In a hydraulic floor jack the ram pushes a crank on the lifting arm. One pin joins the two and takes the whole thrust.

- Thrust: 75 kN as the rated load is raised, the pins' friction included, steady, while the joint turns through about 75 degrees.
- Ram: a round rod of 28 mm with a reamed 19 mm cross hole, centred on the jack's mid-plane.
- Crank: two cheeks with reamed 19 mm holes, each bearing from 14.5 to 23.5 mm from the mid-plane.
- The pin may turn in both. It goes in from the side at the bench and must come out again for repair.
- Fixed side plates stand 40 mm from the mid-plane.
- Some grease, little weather.
- Yearly need: 50,000.

The pin is loaded in double shear and bending. Shear is mild: 37.5 kN on each 18.9 mm section is 134 MPa. For bending, the cheeks hold it 19 mm from the middle and the rod spreads its push over 28 mm, so the moment is 37.5 × (19 − 7) = 450 Nm. That is about 680 MPa, so the pin is 42CrMo4, toughened to about 40 HRC and ground.

At 18.9 mm it runs in the 19 mm holes with 0.1 mm of play. Snap rings hold it at both ends, so it goes in from either side and, once a side plate is off, comes out with pliers. Their grooves, 18 mm in diameter, start 23.9 mm from the middle. That is 0.4 mm outside the cheeks, where there is no bending left for a notch to spoil.

The pin is 54.6 mm long, with 0.4 mm chamfers to lead it in. The blank is cropped on a header and the grooves rolled before hardening. It is blackened, which keeps the ground size.

The part in CadQuery (millimetres):

```python
"""Ram pin."""

import cadquery as cq

PLAY = 0.1  # off each pin that turns
END_PLAY = 0.4  # behind each snap ring
CLIPS = {19: (18, 1.2, 3.9, 2.5)}  # DIN 471: groove, thickness, lug, width
ARM_W = 39
CRANK_BOSS_T = 4
RAM_PIN = 19


def both_ways(half):
    """The outline of a shaft that is alike at both ends, from the half above z = 0."""
    return [(r, -z) for r, z in reversed(half)] + half


def grooved_end(d, z):
    """A pin's end: a DIN 471 groove from z, and what stands beyond it."""
    (groove, t, _, _), r = CLIPS[d], (d - PLAY) / 2
    end = z + 2 * t + 1
    return [(r, z), (groove / 2, z), (groove / 2, z + t + 0.1), (r, z + t + 0.1), (r, end - 0.4), (r - 0.4, end), (0, end)]


RAM_CLIP_Y = ARM_W / 2 + CRANK_BOSS_T + END_PLAY
RAM_PIN_OUTLINE = both_ways(grooved_end(RAM_PIN, RAM_CLIP_Y))

result = cq.Workplane("XZ").polyline(RAM_PIN_OUTLINE).close().revolve(360, (0, 0), (0, 1))
```
